- A closed electrical turn round part of a magnet pole. It delays the flux there, so that the pull of a 50 Hz magnet never falls to zero and the armature doesn't chatter.
- The pole is a stack of sheets, 13 mm thick and at most 13.5 mm. A slot across it, 1.2 mm wide and 2.3 mm deep, leaves 3.6 mm of steel to the pole's outer face.
- That outer face has a notch 0.4 mm deep, from 0.8 to 2.3 mm below the pole face, over the whole stack.
- The armature strikes the pole face 500,000 times and must never touch this part.
- The case leaves 16.2 mm across the stack.
- It must stay put under the blows without any further piece.
- Needed: 200,000 a year.

What counts here is low resistance all the way round, so I use pure copper and blank the ring from strip in one piece. A bent wire would need a joint, and the joint would add resistance.

The bars are about 1.2 mm wide, which fills the slot, and 1.5 mm thick. Resting on the slot's floor, the ring ends 0.8 mm below the pole face, out of the armature's reach. With a path of about 39 mm and a section of 1.8 mm², its resistance is about 0.4 mΩ.

The eye is 13.5 mm long, for the thickest stack. Its width of 3.52 mm is 0.08 mm less than the steel it surrounds, so the ring grips as it is pressed on.

Grip alone could work loose under the blows. The middle 6 mm of the outer bar is therefore staked 0.4 mm inward, into the notch. The bar is displaced there and keeps its full width.

The part in build123d (millimetres):

```python
"""Shading ring. Its outer bar is staked into a notch of the core."""

from build123d import *

GRIP = 0.08
CORNER_R = 0.8
CORE_T = 13
STACK_PLAY = 0.5
RING_W = 15.9
RING_L = 6
RING_BAR = 1.2
RING_T = 1.5
STAKE_W = 6
STAKE = 0.4
RING_EYE = (CORE_T + STACK_PLAY, RING_L - 2 * RING_BAR - GRIP)
CUT = Mode.SUBTRACT


def ring_blank():
    with BuildPart() as ring:
        with BuildSketch():
            RectangleRounded(RING_W, RING_L, CORNER_R)
            Rectangle(*RING_EYE, mode=CUT)
        extrude(amount=RING_T)
    return ring.part


with BuildPart() as ring:
    add(ring_blank())
    for y, mode in (RING_EYE[1] / 2, Mode.ADD), (RING_L / 2, CUT):
        with BuildSketch(Pos(0, y)):
            Trapezoid(STAKE_W, STAKE, 30, rotation=180, align=(Align.CENTER, Align.MIN))
        extrude(amount=RING_T, mode=mode)

result = ring.part
```
